- Closes the bottom of a claw machine's base and carries its electrics and coin drawer. 600 a year, dry indoors.
- Datum: machine centre, x right, y back, mm.
- Below: a steel tube frame, inside 440 x 424. Around: a plastic skin's opening, 472 x 452.
- Four 20 x 30 uprights stand at (±222, ±150).
- M3 or 2.9 mm screws rise from below into: power supply (143±38.5, 105±52.5); coin ramp (−5, −52), (65, −52), (30, −198); drawer shelf (−16.75 and 76.75, 43.4 and 135.4); counter bracket (−120 and −50, 207).
- Circuit board, held 6.5 above: (−187, 75 and 151), (−117 and −37, 63 and 163).
- 2.9 mm tapping screws from above: speaker, sounding downward, (150±26.5, −110±26.5); prize bin (−175 and −85, 48), (−40, −190); mains cover (143, 25), (204, 202).
- M4 earth points: (178, 200), (175, −20).
- Load: a full drawer, 8 kg.

The electrics, the prize bin and the coin way are located from this one sheet, so it is laser cut flat, with every hole in the same set-up, and has no bends. The tube frame stiffens its edges. At 468 x 448 mm it laps the tubes by 14 and 12 mm, enough to weld, and leaves 2 mm to the skin all round.

DC01 steel at 1.5 mm takes the welds, the pressed-in standoffs and the earth studs. With its edges held, 80 N at the middle bends it about 0.061 x 80 x 424² / (210,000 x 1.5³) = 1.2 mm, which does not trouble a drawer.

The holes come in kinds. Screws from below pass through 3.4 mm holes. Tapping screws from above cut their thread in 2.3 mm pilots. The board's standoffs take 4.2 mm and the earth studs 4 mm. Under the speaker, five slots of 40 x 4 mm let the sound out. The speaker's 56 mm cone covers them all, so they let in no cool air. Five more slots of the same size and 8 mm pitch do that round (30, −125), where the floor under the coin ramp is free. The sheet is powder coated after welding.

The part in CadQuery (millimetres):

```python
"""Floor pan."""

import cadquery as cq

BOTH = (-1, 1)
THIN = 0.8
SHEET = 1.5
CLEAR_M3 = 3.4
PILOT_SMALL = 2.3
STANDOFF_HOLE = 4.2
STUD_HOLE = 4
PAN_W, PAN_D = 468, 448
LINER_LEFT = -210
LINER_RIGHT = -50
LINER_BACK = 38
LINER_X = (LINER_LEFT + LINER_RIGHT) / 2
LINER_SCREWS = [(LINER_X - 45, LINER_BACK + 10), (LINER_X + 45, LINER_BACK + 10), (LINER_RIGHT + 10, -190)]
CASH_X = 30
CASH_W = 110
CASH_PLAY = 0.75
SHELF_HALF = CASH_W / 2 + CASH_PLAY
SHELF_STAND = (70, 186)
RAMP_Y = -39
RAMP_LEG_Y = -185
RAMP_SCREWS = [(CASH_X + s * 35, RAMP_Y - 13) for s in BOTH] + [(CASH_X, RAMP_LEG_Y - 13)]
CASH_FRONT = RAMP_Y + THIN / 2
SHELF_SCREWS = [(s * (SHELF_HALF - 9), y) for s in BOTH for y in (SHELF_STAND[0] + 12, SHELF_STAND[1] - 12)]
SUPPLY_AT = (143, 105)
SUPPLY_HOLES = (105, 77)
MAINS_W = 104
MAINS_FRONT = 34
MAINS_SIDE_FOOT = (202, 30)
MAINS_SCREWS = [(SUPPLY_AT[0], MAINS_FRONT - 9), (SUPPLY_AT[0] + MAINS_W / 2 + 9, MAINS_SIDE_FOOT[0])]
BOARD_AT = (-117, 113)
BOARD_FIXINGS = [(x, s * y) for x, y in ((-70, 38), (0, 50), (80, 50)) for s in BOTH]
SPEAKER_AT = (150, -110)
SPEAKER_HOLES = 53
VENT_AT = (30, -125)  # free floor under the coin ramp
EARTH_AT = (178, 200)
COUNTER_AT = (-85, 198)
BOND_AT = (175, -20)  # the second earth stud
COUNTER_SCREWS = [(s * 35, 9) for s in BOTH]


def grid(middle, across, along=None):
    return [(middle[0] + sx * across / 2, middle[1] + sy * (along or across) / 2) for sx in BOTH for sy in BOTH]


SUPPLY_SCREWS = grid(SUPPLY_AT, *SUPPLY_HOLES[::-1])
BOARD_SCREWS = [(BOARD_AT[0] + x, BOARD_AT[1] + y) for x, y in BOARD_FIXINGS]
SPEAKER_SCREWS = grid(SPEAKER_AT, SPEAKER_HOLES)
BRACKET_SCREWS = [(COUNTER_AT[0] + x, COUNTER_AT[1] + y) for x, y in COUNTER_SCREWS]
CASH_SCREWS = [(CASH_X + x, CASH_FRONT + y) for x, y in SHELF_SCREWS]
SLOTS = [(x + 8 * i, y) for x, y in (SPEAKER_AT, VENT_AT) for i in range(-2, 3)]

pan = (
    cq.Workplane("XY")
    .rect(PAN_W, PAN_D)
    .extrude(SHEET)
    .edges("|Z")
    .fillet(5)
    .faces(">Z")
    .workplane(origin=(0, 0, SHEET))
    .pushPoints(SLOTS)
    .slot2D(40, 4, 90)  # five let the sound out, five let cool air in
    .cutThruAll()
    .pushPoints(SUPPLY_SCREWS + RAMP_SCREWS + CASH_SCREWS + BRACKET_SCREWS)
    .hole(CLEAR_M3)
    .pushPoints(BOARD_SCREWS)
    .hole(STANDOFF_HOLE)
    .pushPoints(SPEAKER_SCREWS + LINER_SCREWS + MAINS_SCREWS)
    .hole(PILOT_SMALL)
    .pushPoints([EARTH_AT, BOND_AT])
    .hole(STUD_HOLE)
)

result = pan
```
